We need one grey chest plate for a coffee-serving robot. It dresses the upper front of the white body and frames two push buttons.

Datum: floor, on the robot's centre line; x sideways, front is −y, z up. The plate lies on the body's surface, |x/a|^2.7 + |y/b|^3.9 = 1, with a = 143(1−s⁴)^(1/3.5), b = 144(1−s²)^(1/3.5) and s = (z−187)/209.

- Buttons: x ±47, z 350, square to the surface. Thread 16 mm, bezel 18.5 mm. They clamp through plate and body.
- An opening in the body, x ±28 and z 342 to 372, must be covered.
- A hatch opening ends at z 321.8 below. The head turns above, its underside at z 385.

It sees finger presses, knocks and close-up filming indoors.

The plate must follow a doubly curved surface, and only one is wanted, so I sinter it in PA12 and paint it before gluing. It is built on edge, which keeps layer steps off the face.

It spans x ±67.5 and z 334 to 382.5, which covers the opening with 8 mm or more all round and stays 2.5 mm below the head. The outer face stands 1.8 mm off the body, with 0.05 mm left for glue. A 1 mm chamfer on the sides and lower edge makes it read as a separate panel.

Near the top the body curves away, and a level cut would leave a feather edge. An upright 1 mm land replaces it.

The buttons pass 16.4 mm holes. A 19 mm spot face gives each bezel a flat seat and leaves about 1 mm of plate under it, backed by the body.

The model, in CadQuery:

```python
"""Chest plate."""

import math
import cadquery as cq

UP = (0, 0, 1)
FRONT = (0, -1, 0)
BACK = (0, 1, 0)
LEFT = (1, 0, 0)
SIDES = (1, -1)  # the robot's left, then its right


class Skin:
    """A rounded outer body. Fullness 2 is an ellipse, 6 is nearly square; "grow" stands off from the surface."""

    def __init__(self, half, waist, rise, drop, upper, lower, front, back, bottom, top, middle=0):
        self.half = half  # from the middle to the side, the front and the back, at the waist
        self.waist = waist  # height of the largest section
        self.rise = rise  # from the waist to where the curve would close, above and below
        self.drop = drop
        self.upper = upper  # fullness of side, front and back above the waist, and of the crown
        self.lower = lower
        self.front = front  # fullness of the plan, across and along
        self.back = back
        self.bottom = bottom  # the flat ends
        self.top = top
        self.middle = middle

    def radii(self, z, grow=0.0):
        span, (*powers, crown) = (self.rise, self.upper) if z > self.waist else (self.drop, self.lower)
        s = min(abs(z - self.waist) / (span + grow), 0.99999)
        return [(h + grow) * (1 - s**p) ** (1 / crown) for h, p in zip(self.half, powers)]

    def level(self, p, grow=0.0):
        """Under 1 inside the surface, over 1 outside."""
        side, front, back = self.radii(p.z, grow)
        depth, (across, along) = (back, self.back) if p.y > self.middle else (front, self.front)
        return abs(p.x / side) ** across + abs((p.y - self.middle) / depth) ** along

    def reach(self, start, way, grow=0.0):
        """Where a line from a point inside leaves the surface."""
        start, way, near, far = cq.Vector(start), cq.Vector(way).normalized(), 0, 300
        for _ in range(32):
            half = (near + far) / 2
            near, far = (half, far) if self.level(start + way * half, grow) < 1 else (near, half)
        return start + way * near

    def seat(self, start, way):
        """A plane on the surface, its +z square to it and its x level."""
        p = self.reach(start, way)
        steps = [cq.Vector(d) * 0.01 for d in (LEFT, BACK, UP)]
        normal = cq.Vector(*(self.level(p + d) - self.level(p - d) for d in steps))
        return cq.Plane(origin=p, xDir=cq.Vector(UP).cross(normal), normal=normal)

    def ring(self, z, grow=0.0, count=40):
        """The outline at one height."""
        side, front, back = self.radii(z, grow)
        turns = [2 * math.pi * (k + 6) / count for k in range(count)]
        ways = [(side * math.cos(t), (back if math.sin(t) > 0 else front) * math.sin(t), 0) for t in turns]
        points = [self.reach((0, self.middle, z), way, grow) for way in ways]
        return cq.Wire.assembleEdges([cq.Edge.makeSpline(points, periodic=True, parameters=list(range(count + 1)))])

    def solid(self, grow=0.0, rows=22):
        """Lofted through outlines that lie evenly along the profile."""
        low, high = self.bottom - grow, self.top + grow
        fine = [low + (high - low) * (1 - math.cos(math.pi * k / 600)) / 2 for k in range(601)]
        profile = [(z, self.radii(z, grow)[0]) for z in fine]
        run = [0]
        for a, b in zip(profile, profile[1:]):
            run.append(run[-1] + math.dist(a, b))
        heights = [low]
        for k in range(1, rows - 1):
            s = run[-1] * k / (rows - 1)
            i = sum(r <= s for r in run) - 1
            heights.append(fine[i] + (fine[i + 1] - fine[i]) * (s - run[i]) / (run[i + 1] - run[i]))
        heights.append(high)
        return cq.Workplane(obj=cq.Solid.makeLoft([self.ring(z, grow) for z in heights]))


GLUE = 0.05  # bond line under plates and trims
EDGE_LAND = 1  # where a plate runs out on a slope, it ends this thick
BODY = Skin(half=(143, 144, 158), waist=187, rise=209, drop=168, upper=(4, 2, 5.5, 3.5), lower=(3, 3.6, 6, 2.6),
            front=(2.7, 3.9), back=(4, 5), bottom=25, top=383)
CHEST_HALF, CHEST_LOW, CHEST_HIGH, CHEST_T, CHEST_BEVEL = 67.5, 334, BODY.top - 0.5, 1.8, 1
BUTTON_SEAT = 1.1
BUTTONS = [BODY.seat((s * 47, 0, 350), FRONT) for s in SIDES]


def boss(plane, d, z0, z1):
    """A round boss between two heights along the plane's z."""
    return cq.Workplane(plane).workplane(offset=z0).circle(d / 2).extrude(z1 - z0)


def blunt(skin, z):
    """Cuts a plate's feather edge back to an upright land, along the skin's outline at that height."""
    return cq.Workplane(obj=skin.ring(z, GLUE)).toPending().extrude(2 * EDGE_LAND, both=True)


plate = (
    cq.Workplane("XZ", origin=(0, -60, 0))
    .center(0, (CHEST_LOW + CHEST_HIGH) / 2)
    .rect(2 * CHEST_HALF, CHEST_HIGH - CHEST_LOW)
    .extrude(100)
    .edges("|Y and <Z")
    .fillet(3)
    .intersect(BODY.solid(CHEST_T))
    .cut(BODY.solid(GLUE))
)
outside = plate.faces("%BSPLINE").faces("<Y")
plate = outside.edges("not >Z").chamfer(CHEST_BEVEL)
plate = plate.cut(blunt(BODY, CHEST_HIGH - EDGE_LAND))
for button in BUTTONS:
    plate = plate.cut(boss(button, 16.4, -5, 5)).cut(boss(button, 19, BUTTON_SEAT, 5))

result = plate
```
